Two of these rings hold and seal the floating ball of a quarter-turn gas valve, one on each side. Distances run along the gas line from the ball's centre.

- Seal against a polished 18 mm ball with an 8 mm bore, and let it turn by hand without grease.
- Sit in a metal pocket 16.2 mm across, open toward the ball at 5.5 mm.
- Downstream, the pocket's floor lies at 10 mm. Upstream, the rim of a 16 mm disc spring bears at 10 mm and pushes with 150 N.
- Keep the 8 mm gas passage clear.
- With the valve shut, the downstream ring takes the gas thrust on the ball at 100 bar, and at 150 bar in proof.
- Suit oxygen, from -30 to +74 °C.
- 3,000 a year; both positions use the same ring.

PTFE seals at the spring's 150 N, slides on the ball without grease and suits oxygen. Its weakness is creep, so the shape keeps it enclosed. At 3,000 a year I turn it from rod.

The ring is 16.1 mm across, 0.05 mm clear of the pocket all round, and 4.3 mm long. Its front lies 0.2 mm inside the pocket's mouth, so metal surrounds its whole length.

The front is hollowed to the ball's own 9 mm radius. Contact runs from 8.6 to 13.9 mm in diameter, a projected 94 mm². On the mean diameter of 11.3 mm the gas pushes with 10 MPa x 100 mm² = 1.0 kN. The spring's 150 N reaches the downstream ring through the ball as well, so the PTFE there carries 1.15 kN, which is 12 MPa. Proof pressure raises that to 1.65 kN and 17.5 MPa, which has to be tested.

The 8.6 mm bore stands 0.3 mm back from the passage all round, so some inward creep does not narrow the flow.

The part in CadQuery (millimetres):

```python
"""Ball seat."""

import cadquery as cq

BALL_D = 18
BALL_SEAT_D = 16.1
BALL_SEAT_BORE = 8.6
BALL_SEAT_X = (5.7, 10)

seat = (
    cq.Workplane("XY")
    .workplane(offset=BALL_SEAT_X[0])
    .circle(BALL_SEAT_D / 2)
    .circle(BALL_SEAT_BORE / 2)
    .extrude(BALL_SEAT_X[1] - BALL_SEAT_X[0])
    .cut(cq.Workplane("XY").sphere(BALL_D / 2))
)

result = seat
```
